This plate closes the bottom of a drone's hull and ties its four arm blocks together. Datum: hull centre, y to the rear, arms on the diagonals.
- Walls stand on its edge. Their outer faces are 180 mm from the centre and 35 mm either side of each arm axis, blended at 20 mm.
- Arm blocks, 262 mm out: M4 threads at 0 and ±23 mm across, 4 mm dowels at ±12. Each pulls outward with 1.4 kN. Stay inside 271 mm, just short of the block's heel.
- Side rails, 173 mm out: M3 threads at ±55 and ±110, M4 screws at ±10.
- Below: 3.3 kg converter, M4 at (±74, ±105). Its 60 x 24 mm terminal block rises at (0, 118).
- Above: battery manager, M4 at (±44, -143 and -158); circuit board on eight 10 mm M3 standoffs at (±30, ±72) and (±72, ±30).
- Five leads in a 20 mm grommet at (112, 52).
- 60 a year.

Everything the floor meets is flat, so it is one piece of 2 mm 5052 sheet, laser cut without a bend. The holes that must be close are finished in a jig.

The arm blocks set the strength. Across one row of screws and dowels, 70 mm of width less 23.5 mm of holes leaves 93 mm² of metal. At 1.4 kN that is 15 MPa.

Each block has one dowel in a 4.02 mm round hole and the other in a slot 6 mm long that points at the first. Both dowels fix the block's distance from the centre, and a small error in their spacing cannot jam them.

The four spurs end at 269 mm, 2 mm inside the limit set by the heels. The terminal block gets a 62 x 26 mm opening, 1 mm clear all round. The standoff holes are 4.2 mm for self-clinching standoffs, so no loose nuts are needed under the board.

The model, in CadQuery:

```python
"""Floor."""

import math
import cadquery as cq

SHEET = 2
CLEAR = {3: 3.4, 4: 4.5, 5: 5.5, 6: 6.6}
CLINCH_HOLE = {3: 4.2, 4: 5.4}
HULL_HALF = 180
SPUR_HALF = 35
WALL_BLEND = 20
FLOOR_END = 269
RAIL = 10
RAIL_X = HULL_HALF - SHEET - RAIL / 2
DECK_SCREW_YS = (-110, -55, 0, 55, 110)
POST_SCREW_Y = 10
SPUR_SCREW_X, SPUR_SCREW_Y = 262, 23
DOWEL_D = 4
DOWEL_Y = 12
DOWEL_PLAY = 0.02
DOWEL_SLOT = 6  # the second dowel of a pair stands in a slot that points at the first
MANAGER_SCREW_X = 44
MANAGER_SCREW_YS = (-143, -158)
BOARD_SCREW = (30, 72)
TERMINAL_X = 70
BUSBAR_REACH = 48
CONVERTER_SCREW = (74, 105)
OUTLET, OUTLET_R, OUTLET_Y = (60, 24), 6, TERMINAL_X + BUSBAR_REACH
FLOOR_WAY = (112, 52)
FLOOR_WAY_D = 20


def grid(x, y):
    return [(i * x, j * y) for i in (-1, 1) for j in (-1, 1)]


def each(angles, points):
    """The points, turned about the centre by each of the angles."""
    turns = [(math.cos(math.radians(a)), math.sin(math.radians(a))) for a in angles]
    return [(x * c - y * s, x * s + y * c) for c, s in turns for x, y in points]


QUARTERS = (270, 0, 90, 180)  # front, right, rear, left
DIAGONALS = (315, 45, 135, 225)  # front right, rear right, rear left, front left
FLOOR_HOLES = each(QUARTERS, [(RAIL_X, y) for y in DECK_SCREW_YS if y])
POST_HOLES = each(QUARTERS, [(RAIL_X, y) for y in (-POST_SCREW_Y, POST_SCREW_Y)])
SPUR_FLOOR_HOLES = [(SPUR_SCREW_X, y) for y in (-SPUR_SCREW_Y, 0, SPUR_SCREW_Y)]
DOWEL_HOLES = [(SPUR_SCREW_X, y) for y in (-DOWEL_Y, DOWEL_Y)]
MANAGER_HOLES = [(s * MANAGER_SCREW_X, y) for s in (-1, 1) for y in MANAGER_SCREW_YS]
BOARD_HOLES = grid(*BOARD_SCREW) + grid(*BOARD_SCREW[::-1])
CONVERTER_HOLES = grid(*CONVERTER_SCREW)


def hull_plate(end):
    """Square with four spurs that reach to end."""
    spurs = cq.Workplane("XY").rect(2 * end, 2 * SPUR_HALF).extrude(SHEET)
    return (
        cq.Workplane("XY")
        .rect(2 * HULL_HALF, 2 * HULL_HALF)
        .extrude(SHEET)
        .union(spurs.rotate((0, 0, 0), (0, 0, 1), 45))
        .union(spurs.rotate((0, 0, 0), (0, 0, 1), 135))
        # The inside corners, where the spurs leave the square
        .edges("|Z")
        .filter(lambda e: math.hypot(e.Center().x, e.Center().y) < end - WALL_BLEND)
        .fillet(WALL_BLEND)
    )


floor = (
    hull_plate(FLOOR_END)
    .faces(">Z")
    .workplane(origin=(0, 0, SHEET))
    .pushPoints(FLOOR_HOLES)
    .hole(CLEAR[3])
    .pushPoints(POST_HOLES + each(DIAGONALS, SPUR_FLOOR_HOLES) + CONVERTER_HOLES + MANAGER_HOLES)
    .hole(CLEAR[4])
    .pushPoints(each(DIAGONALS, DOWEL_HOLES[:1]))
    .hole(DOWEL_D + DOWEL_PLAY)
    .pushPoints(BOARD_HOLES)
    .hole(CLINCH_HOLE[3])
    .pushPoints([FLOOR_WAY])
    .hole(FLOOR_WAY_D)
)

dowel_slot = (
    cq.Workplane("XY")
    .pushPoints(DOWEL_HOLES[1:])
    .slot2D(DOWEL_SLOT, DOWEL_D + DOWEL_PLAY, 90)
    .extrude(SHEET)
)
for angle in DIAGONALS:
    floor = floor.cut(dowel_slot.rotate((0, 0, 0), (0, 0, 1), angle))

outlet = (
    cq.Workplane("XY")
    .center(0, OUTLET_Y)
    .rect(OUTLET[0] + 2, OUTLET[1] + 2)
    .extrude(SHEET)
    .edges("|Z")
    .fillet(OUTLET_R + 1)
)

result = floor.cut(outlet)
```
